One post on top of a film carriage has two jobs: a gear turns on it, and a tension spring hooks to it above the gear. Heights are from the top face of its steel plate, which is 6.35 thick with a reamed 12 mm hole. A thin nut may go underneath.

The gear is 16 wide and must lie from 11 to 27. It has two plain bushes of 12 mm bore, each with a 2 mm flange outside the gear's faces. It must come off upward. The gears push the post sideways with 950 N in steady running and 1,800 N at peak. The spring's 2.8 mm wire pulls with up to 98 N at height 46, and its hook has to be slipped on by hand. A cover begins at 64. Yearly need 300.

The peak gear force decides the material and the foot. It acts at height 19, 10 mm above the post's flange, and the spring pulls 37 mm above it. If both push the same way, 1,800 × 10 + 98 × 37 on the 11.95 mm journal is about 129 MPa, which is comfortable in C45.

The post is turned in one piece. A 24 mm flange, 9 mm high, stands on the plate and carries the lower bush. Below it a short 11.98 mm pilot centres the post, and an M10 thread with a relief groove takes the nut. Gear and spring together rock the flange with 39 N·m. Over its 12 mm radius that pulls 3.2 kN at the thread, or 70 MPa in the 7.7 mm relief.

Above the gear a 1 mm circlip, in a groove from 29.3 to 30.4, leaves 0.4 mm of end play. The post then thins to 8 mm, with a groove 4 mm wide and 6 mm across at its root that holds the hook at height 46. It ends at 60, under the cover. Zinc plating protects it.

The model, in CadQuery:

```python
"""The gear runs on this post, and the spring's hook lies in the groove above the gear."""

import cadquery as cq

PLATE6 = 6.35
BUSH_BORE = 12
BUSH_FLANGE = 2
JOURNAL = 11.95
CIRCLIP = {8: (7.6, 0.9, 0.8), 12: (11.5, 1.1, 1), 20: (19, 1.3, 1.2)}  # DIN 471: groove diameter and width, ring thickness
TOP_PLATE_Z = 535
DRIVE_Z = TOP_PLATE_Z + PLATE6
GEAR_W = 16
GEAR_Z = DRIVE_Z + 11
CAM_SPRING_Z = 46
CAM_PIN_D = 8
HOOK_ROOT = 6


def groove(d, z):
    """A circlip's groove in a shaft of d; the flank next to the held part is at z."""
    root, width, _ = CIRCLIP[d]
    return (root, d, z, width)


POST_PILOT, POST_STUD, POST_SEAT = 12, 13, GEAR_Z - BUSH_FLANGE - DRIVE_Z
POST_CLIP = POST_SEAT + GEAR_W + 2 * BUSH_FLANGE + 0.3
HOOK_GROOVE = (HOOK_ROOT, CAM_PIN_D, CAM_SPRING_Z - 2, 4)
HOOK_POST_GROOVES = [(7.7, 10, -6, 3), groove(BUSH_BORE, POST_CLIP), HOOK_GROOVE]  # the thread's relief comes first

edge = 0.3
stud_r, pilot_r, flange_r = 10 / 2, (POST_PILOT - 0.02) / 2, 24 / 2
journal_r, pin_r = JOURNAL / 2, CAM_PIN_D / 2
journal_end, pin_end = POST_CLIP + 3, CAM_SPRING_Z + 14

# Half the section, with the free edges chamfered
outer = [
    (0, -POST_STUD),
    (stud_r - edge, -POST_STUD),
    (stud_r, -POST_STUD + edge),
    (stud_r, -3),
    (pilot_r - edge, -3),
    (pilot_r, -3 + edge),
    (pilot_r, 0),
    (flange_r - edge, 0),
    (flange_r, edge),
    (flange_r, POST_SEAT - edge),
    (flange_r - edge, POST_SEAT),
    (journal_r, POST_SEAT),
    (journal_r, journal_end - edge),
    (journal_r - edge, journal_end),
    (pin_r, journal_end),
    (pin_r, pin_end - edge),
    (pin_r - edge, pin_end),
    (0, pin_end),
]

piece = cq.Workplane("XZ").polyline(outer).close().revolve(360, (0, 0, 0), (0, 1, 0))

for root, d, z, width in HOOK_POST_GROOVES:
    ring = cq.Workplane("XY", origin=(0, 0, z)).circle(d / 2 + 1).circle(root / 2).extrude(width)
    piece = piece.cut(ring)

result = piece
```
